Water leaves a pool cleaner's valve through a straight tube, part of which the owner can see and wants to look into. Measure from the valve's seat, where the tube starts. Its lower end slides into a socket of 40.4 mm bore, past an O-ring of 40 x 2 mm that lies 10 mm up. Higher up it passes guides of the same bore. A washer closes the space at 166 mm.

The hose swivel's nose, 36.0 mm across and slimmer toward its tip, enters the upper end down to 155 mm and turns there. The gap round it is the swivel's only seal. Suction inside is 0.3 bar, the flow 70 l/min with grit. The tube is pushed in by hand, and lies in chlorinated water and sun. Volume: 30,000 a year.

A straight, clear tube of constant section exists as an extrusion, so a mould with a long core would be money wasted. I saw it from smoke-tinted, UV-stabilised PC tube, 40 mm outside with a 2 mm wall, and turn only the ends. At 0.3 bar the wall carries 0.03 x 20 / 2 = 0.3 MPa.

It is 165.2 mm long, which leaves 0.8 mm before the washer, so it is never clamped.

An extruded bore isn't true enough for a running seal. Each end is therefore bored to 36.4 mm for 12 mm, which gives the nose 0.2 mm a side at its thick end and some room past its tip. Outside, a slim taper, 0.55 mm deep over 1.5 mm, leads the tube through the O-ring without cutting it.

Both ends are alike. The second bore costs a few seconds in the collet, and the tube can't be put in the wrong way round.

CAD program (FreeCAD, mm):

```python
"""Drive tube."""

import FreeCAD as App
import Part
from FreeCAD import Vector

tube_r, tube_wall, tube_span = 20, 2, (210, 375.2)
tube_lead, tube_bore, tube_bore_long, tube_break = (0.55, 1.5), 18.2, 12, 0.3  # both ends: the lead-in for the seal, the bore for the spigot's nose


def make_drive_tube():
    """Both ends are alike, so that it goes in either way round."""
    long, raw = tube_span[1] - tube_span[0], tube_r - tube_wall
    end = [(raw, tube_bore_long + 1), (tube_bore, tube_bore_long), (tube_bore, tube_break), (tube_bore + tube_break, 0), (tube_r - tube_lead[0], 0), (tube_r, tube_lead[1])]
    points = [Vector(0, r, z) for r, z in [*end, *[(r, long - z) for r, z in end[::-1]]]]
    profile = Part.Face(Part.makePolygon([*points, points[0]]))
    return profile.revolve(Vector(0, 0, 0), Vector(0, 0, 1), 360)


result = make_drive_tube()
Part.show(result)
```
